- Keeps water and dust out of a scanner's service port, which is opened only now and then.
- Datum: middle of the socket's flat face.
- Socket: rounded face 19.5 × 5 mm, mouth 8.4 × 2.6 mm in its middle. M2 threads at x ±7.5, 4.2 mm deep.
- Screws: M2 × 5, heads 4 mm across and 1.6 mm high.
- Seal, stuck to this piece: self-adhesive rubber sheet with rounded ends, 10.4 × 5 × 1 mm, to be squeezed by 15 to 30%.
- Room: round the socket the panel has a pad of 23 × 7.5 mm with rounded ends, 0.5 mm below the socket's face; beyond the pad it lies 2 mm below the face. The nearest part of the panel that is level with the face runs along one long side, 5.8 mm from the datum.
- IP67 when closed; 0 to 45 °C.
- 4,000 a year.

The seal works only if its squeeze doesn't depend on how hard the screws are turned. So the cover stops on the socket's face, and a pocket 0.8 mm deep holds the 1 mm seal: 20% squeeze every time. The pocket is 0.2 mm larger than the seal all round. The seal overlaps the mouth by at least 1 mm.

PC-ABS, injection-moulded, suits a small part with pockets on both faces and splashes outside. The outline is 23 × 7.5 mm, which matches the panel's pad, 0.5 mm below it, and leaves 2.05 mm to the raised part of the panel beside it. The sides have 2° of draft.

At 3 mm thick, the cover has 1.5 mm of plastic under each screw head and 1.5 mm of counterbore above it. The heads stand 0.1 mm proud. The screws reach 3.5 mm into the 4.2 mm threads, so they clamp before they touch bottom.

A recess of 9 × 3 mm in the top leaves 1.1 mm over the seal's pocket.

CAD program (FreeCAD, mm):

```python
"""USB cover. Its underside is z = 0."""

import math

import FreeCAD as App
import Part
from FreeCAD import Vector

CLEARANCE = {2: 2.4, 2.5: 2.9, 3: 3.4, 4: 4.5, 5: 5.5}
USB_Z = 18.5
USB_SCREWS = [(-7.5, USB_Z), (7.5, USB_Z)]
USB_SQUEEZE = 0.2
USB_COVER, USB_COVER_T, USB_SEAL, USB_SEAL_T = (23, 7.5), 3, (10.4, 5), 1

Z_AXIS = Vector(0, 0, 1)

pocket = Part.makeBox(9, 3, 1.1, Vector(-4.5, -1.5, USB_COVER_T - 1.1))
pocket = pocket.makeFillet(
    0.8,
    [e for e in pocket.Edges if abs(e.Vertexes[0].Z - e.Vertexes[-1].Z) > 1e-6],
)

r = (USB_SEAL[1] + 0.4) / 2
x = (USB_SEAL[0] + 0.4) / 2 - r
outline = Part.Wire([
    Part.LineSegment(Vector(-x, -r, 0), Vector(x, -r, 0)).toShape(),
    Part.Arc(Vector(x, -r, 0), Vector(x + r, 0, 0), Vector(x, r, 0)).toShape(),
    Part.LineSegment(Vector(x, r, 0), Vector(-x, r, 0)).toShape(),
    Part.Arc(Vector(-x, r, 0), Vector(-x - r, 0, 0), Vector(-x, -r, 0)).toShape(),
])
seal = Part.Face(outline).extrude(Vector(0, 0, USB_SEAL_T - USB_SQUEEZE))

# Slot with 2 degrees of draft: a tapered bar between two half cones
r = USB_COVER[1] / 2
r_top = r - USB_COVER_T * math.tan(math.radians(2))
x = USB_COVER[0] / 2 - r
section = Part.makePolygon([
    Vector(-x, -r, 0),
    Vector(-x, r, 0),
    Vector(-x, r_top, USB_COVER_T),
    Vector(-x, -r_top, USB_COVER_T),
    Vector(-x, -r, 0),
])
bar = Part.Face(section).extrude(Vector(2 * x, 0, 0))
ends = []
for side in (-1, 1):
    end = Part.makeCone(r, r_top, USB_COVER_T, Vector(0, 0, 0), Z_AXIS, 180)
    end.rotate(Vector(0, 0, 0), Z_AXIS, -90 * side)
    end.translate(Vector(side * x, 0, 0))
    ends.append(end)
cover = bar.multiFuse(ends).removeSplitter()

top_edges = [
    e for e in cover.Edges
    if all(abs(v.Z - USB_COVER_T) < 1e-6 for v in e.Vertexes)
]
cover = cover.makeFillet(0.5, top_edges)
cover = cover.cut(pocket).cut(seal)

for y, _ in USB_SCREWS:
    hole = Part.makeCylinder(CLEARANCE[2] / 2, USB_COVER_T, Vector(y, 0, 0))
    cbore = Part.makeCylinder(2.2, USB_COVER_T / 2, Vector(y, 0, USB_COVER_T / 2))
    cover = cover.cut(hole).cut(cbore)

result = cover
Part.show(result)
```
